The rear cap closes the back of a webcam's barrel and carries the main board, with the USB-C socket on it. Plugging and unplugging load it with up to 20 N each way.

Datum: the barrel's rear end, z back, seen on the centre line.
- Barrel: 50 outside, 47.5 bore. Inside is a groove 48.4 across, from 7 to 10 mm in. At -60° its end has a notch 3.175 wide and 3 deep. A 1.5 mm hole at one side, level with the centre line, opens into the groove 8.5 mm in.
- Main board: 43 across, 1 thick, its back face at z = -1, with 2.2 mm holes at (±17, 0) and (0, -17) for 2 x 6 tapping screws from the front.
- USB socket: shell 8.94 x 3.16, centred 10 below the centre line, its mouth at z = 6.5, to be flush.
- A soft pad pushes the board backwards.
- A flat cable passes at the top.

It must go on without tools, stay on when the plug is pulled, and come off for repair. 100,000 a year.

Going on without tools means a snap fit, so the cap is moulded in PC-ABS, which is tough enough for the arms to bend.

Two arms, 10 mm wide, stand at the sides, clear of the cable. Their catches are square and engage 0.45 mm in the groove, with no slope to ride out on. The plug pulls 10 mm below them, so the cap also tips, and its top edge bears on the barrel's end 24 mm above them. The catches then take 20 x (24 + 10)/24 = 28 N, which gives 28/(2 x 10 x 0.45) = 3.1 MPa, little for PC-ABS. A sloped nose leads them in. Bending 0.45 mm over 7 mm strains an arm about 2%. A 0.9 mm rib ties each arm's root to the screw boss beside it, so the root does not give under the pull.

The catches have 0.1 mm of play, which the soft pad takes up. A pin through the barrel's hole frees one.

A skirt 47.4 mm across centres the cap. A key 2 mm long enters the 3 mm notch; the rest takes a blade.

Three bosses hold the board so that the socket ends flush in a 9.34 x 3.56 mm slot. The catches need slides in the mould.

The part in FreeCAD (millimetres):

```python
"""Rear cap."""

import math

import FreeCAD as App
import Part
from FreeCAD import Vector

FINE_DRAFT = 0.7
DRAFT = 1
PLAY = 0.2
ROOT_R = 0.4  # at the foot of the bosses
BARREL_D = 50
BARREL_BORE = 47.5
BARREL_END_AT = 54
CAP_D, CAP_END_D, CAP_L, CAP_EDGE_R = 48.4, 45.6, 6.5, 1.5
WALL, SKIRT_L = 1.5, 3.5
SNAP_W = 10
SNAP_L = 9.6
SNAP_SLIT = 1.3
CATCH_L = 7
GROOVE_D = 48.4
CATCH_PLAY = 0.1
CAP_RIB_L, CAP_RIB_T = 4, 0.9
CAP_KEY_W = 3.175
CAP_KEY_L = 2
CAP_KEY_ANGLE = -60
USB_Y = -10
USB_MOUTH = (8.34, 2.56)
USB_SHELL = 0.3
BOSS_D = 4.2
PILOT_D = 1.6
BOARD_T = 1
MAIN_BOARD_AT = 52
MAIN_SCREW_R = 17
MAIN_SCREWS = [(MAIN_SCREW_R, 0), (-MAIN_SCREW_R, 0), (0, -MAIN_SCREW_R)]


def lean(height, angle=DRAFT):
    return height * math.tan(math.radians(angle))


def turned(*profile):
    """An outline of (radius, z) revolved about z."""
    points = [Vector(r, 0, z) for r, z in profile]
    face = Part.Face(Part.makePolygon(points + points[:1]))
    return face.revolve(Vector(0, 0, 0), Vector(0, 0, 1), 360)


def strip(width, depth):
    """A block across the barrel, from z = 0 down."""
    return Part.makeBox(BARREL_D, width, depth, Vector(-BARREL_D / 2, -width / 2, -depth))


def pilot(depth):
    """The cored hole of a tapping screw, from its floor up."""
    return Part.makeCone(PILOT_D / 2 - lean(depth / 2, FINE_DRAFT), PILOT_D / 2 + lean(depth / 2, FINE_DRAFT), depth)


def cap_room():
    """The hollow of the rear cap."""
    mouth = BARREL_BORE / 2 - 1.35
    return turned((0, -SNAP_L), (mouth, -SNAP_L), (mouth - lean(SNAP_L), 0), (CAP_END_D / 2 - WALL + 0.3, CAP_L - WALL - 0.6),
                  (CAP_END_D / 2 - WALL - 0.3, CAP_L - WALL), (0, CAP_L - WALL))


skirt, barb, catch = (BARREL_BORE - PLAY / 2) / 2, GROOVE_D / 2, -CATCH_L - CATCH_PLAY
board = MAIN_BOARD_AT + BOARD_T - BARREL_END_AT

cap = turned((0, 0), (CAP_D / 2, 0), (CAP_END_D / 2, CAP_L), (0, CAP_L))
cap = cap.makeFillet(CAP_EDGE_R, [e for e in cap.Edges if e.CenterOfMass.z > CAP_L - 0.01])

# skirt
cap = cap.fuse(
    turned((0, 0), (skirt, 0), (skirt - lean(SKIRT_L, 2), -SKIRT_L), (0, -SKIRT_L))
    .cut(strip(SNAP_W + 2 * SNAP_SLIT, SKIRT_L))
).removeSplitter()

# a snap arm at each side, clear of the flex cable's way
cap = cap.fuse(
    turned((0, 0), (skirt, 0), (skirt, catch), (barb, catch), (barb, catch - 0.5), (skirt - 0.4, -SNAP_L), (0, -SNAP_L))
    .common(strip(SNAP_W, SNAP_L))
).removeSplitter()

key_w = CAP_KEY_W - PLAY
key = Part.makeBox(2.2, key_w, CAP_KEY_L, Vector(BARREL_BORE / 2 - 2.2 / 2, -key_w / 2, -CAP_KEY_L))
key = key.rotated(Vector(0, 0, 0), Vector(0, 0, 1), CAP_KEY_ANGLE)
cap = cap.fuse(key).removeSplitter().cut(cap_room()).removeSplitter()

# bosses for the main board
boss_l = CAP_L - WALL - board
bosses = [
    Part.makeCone(BOSS_D / 2, BOSS_D / 2 + lean(boss_l), boss_l, Vector(x, y, board))
    for x, y in MAIN_SCREWS
]
cap = cap.multiFuse(bosses).removeSplitter()
roots = [
    e for e in cap.Edges
    if abs(e.CenterOfMass.z - (CAP_L - WALL)) < 0.01 and e.BoundBox.XLength < 2 * BOSS_D
]
cap = cap.makeFillet(ROOT_R, roots)

# a rib ties each snap arm's root to the boss beside it
rib_x = MAIN_SCREW_R + WALL + CAP_RIB_L / 2
rib_h = CAP_L - WALL
foot, root = CAP_RIB_T / 2, CAP_RIB_T / 2 + lean(rib_h, FINE_DRAFT)
ribs = []
for x in (rib_x, -rib_x):
    start = x - CAP_RIB_L / 2
    section = Part.makePolygon([
        Vector(start, -foot, 0),
        Vector(start, foot, 0),
        Vector(start, root, rib_h),
        Vector(start, -root, rib_h),
        Vector(start, -foot, 0),
    ])
    ribs.append(Part.Face(section).extrude(Vector(CAP_RIB_L, 0, 0)))
cap = cap.multiFuse(ribs).removeSplitter()

for x, y in MAIN_SCREWS:
    cap = cap.cut(pilot(boss_l).rotated(Vector(0, 0, 0), Vector(1, 0, 0), 180).translated(Vector(x, y, CAP_L - WALL)))

usb_l, usb_h = [size + 2 * (USB_SHELL + PLAY) for size in USB_MOUTH]
usb_r = usb_h / 2
usb_x = usb_l / 2 - usb_r
low, high = USB_Y - usb_r, USB_Y + usb_r
slot = Part.Wire([
    Part.LineSegment(Vector(-usb_x, low, CAP_L), Vector(usb_x, low, CAP_L)).toShape(),
    Part.Arc(Vector(usb_x, low, CAP_L), Vector(usb_x + usb_r, USB_Y, CAP_L), Vector(usb_x, high, CAP_L)).toShape(),
    Part.LineSegment(Vector(usb_x, high, CAP_L), Vector(-usb_x, high, CAP_L)).toShape(),
    Part.Arc(Vector(-usb_x, high, CAP_L), Vector(-usb_x - usb_r, USB_Y, CAP_L), Vector(-usb_x, low, CAP_L)).toShape(),
])
usb = Part.Face(slot).extrude(Vector(0, 0, -WALL))
result = cap.cut(usb).removeSplitter()
Part.show(result)
```
